A flat link pulls on the lower leg of a small wheel-legged robot. This part is the pivot between them, at the leg's end. Depths count from the outer face of the link's bearing.

- Ball bearing in the link: 4 mm bore, 7 mm outside, from 0 to 2 mm. Its inner ring must be clamped; its outer ring and the link turn.
- Shim: 4 × 6 × 0.5 mm, from 2 to 2.5 mm.
- Nylon leg: a reamed blind bore of 3.93 mm, from 2.5 to 9.3 mm. In its floor is a 2.2 mm hole, through which an M2 countersunk screw reaches in to 5.5 mm.
- The pin must not turn or creep out, and must come apart for repair; it has to be held still while the screw is tightened.
- Load: 35 N across the pin.
- Dry rooms and handling by pupils, so no rust.
- 600 a year.

The link hangs beside the leg, so the pin is a small cantilever. 35 N at 1.5 mm from the nylon's face gives 53 N mm, about 9 MPa in a 4 mm pin with a tapped core. Strength decides nothing; the fits do.

It is turned from 303 stainless, which machines freely and won't rust in use. The barrel is 3.98 mm: it slides through the bearing and shim, yet presses 0.05 mm into the nylon.

Under the head a collar of 5.2 mm, 0.3 mm high, bears on the inner ring alone, so the 7.6 mm head can cover the bearing without dragging on it.

The barrel is 8.6 mm long and stops 0.7 mm short of the bore's floor. The screw can therefore always pull collar, ring and shim tight against the leg. The end is tapped M2, 5.5 mm deep, and a 1 mm slot in the head takes a screwdriver to hold it.

CAD program (build123d, mm):

```python
"""Link pin. A binding post: slotted head, plain barrel, tapped end. The collar on z = 0 bears on the inner ring."""

from build123d import *

M2 = 2
M2_CORE = 1.6
TAP_RUN_OUT = 0.7
LEAD_IN = 0.3
PIN_BEARING = (4, 7, 2)  # MR74, in the link: bore, outside, width
PIN_HEAD_D, PIN_HEAD_H, PIN_CROWN, PIN_SLOT_W, PIN_SLOT_DEPTH = 7.6, 1.6, 0.7, 1, 0.9
PIN_L, PIN_COLLAR, PIN_COLLAR_D, PIN_TAP, PIN_PLAY = 8.6, 0.3, 5.2, 5.5, 0.02
PIVOT_HOLE = 3.2
UP = (Align.CENTER, Align.CENTER, Align.MIN)
DOWN = (Align.CENTER, Align.CENTER, Align.MAX)


def drill_z(places, d, z0, z1):
    """Bores along z, cut from the part that is being built."""
    with Locations(*[(x, y, z0) for x, y in places]):
        Cylinder(d / 2, z1 - z0, align=UP, mode=Mode.SUBTRACT)


def pin_barrel(length, tip):
    """Radius and height of a link's pin, from its tapped end to its collar. A tip of that length would be turned down thinner; this pin has none, so tip is 0."""
    barrel, end = (PIN_BEARING[0] - PIN_PLAY) / 2, ((PIVOT_HOLE if tip else PIN_BEARING[0]) - PIN_PLAY) / 2
    step = [(end, tip - length), (barrel, tip - length + barrel - end)] if tip else []
    return [(end - LEAD_IN, -length), (end, LEAD_IN - length), *step, (barrel, 0)]


length = PIN_L
tip = 0

head, top = PIN_HEAD_D / 2, PIN_COLLAR + PIN_HEAD_H
with BuildPart() as pin:
    with BuildSketch(Plane.XZ):
        with BuildLine():
            Polyline((0, top), (0, -length), *pin_barrel(length, tip), (PIN_COLLAR_D / 2, 0), (PIN_COLLAR_D / 2, PIN_COLLAR), (head, PIN_COLLAR), (head, top - PIN_CROWN))
            TangentArc((0, top), (head, top - PIN_CROWN), tangent=(1, 0))
        make_face()
    revolve(axis=Axis.Z)
    with Locations((0, 0, top)):
        Box(PIN_HEAD_D + 1, PIN_SLOT_W, PIN_SLOT_DEPTH, align=DOWN, mode=Mode.SUBTRACT)
    drill_z([(0, 0)], M2, -length, PIN_TAP - length)
    drill_z([(0, 0)], M2_CORE, -length, PIN_TAP + TAP_RUN_OUT - length)

result = pin.part
```
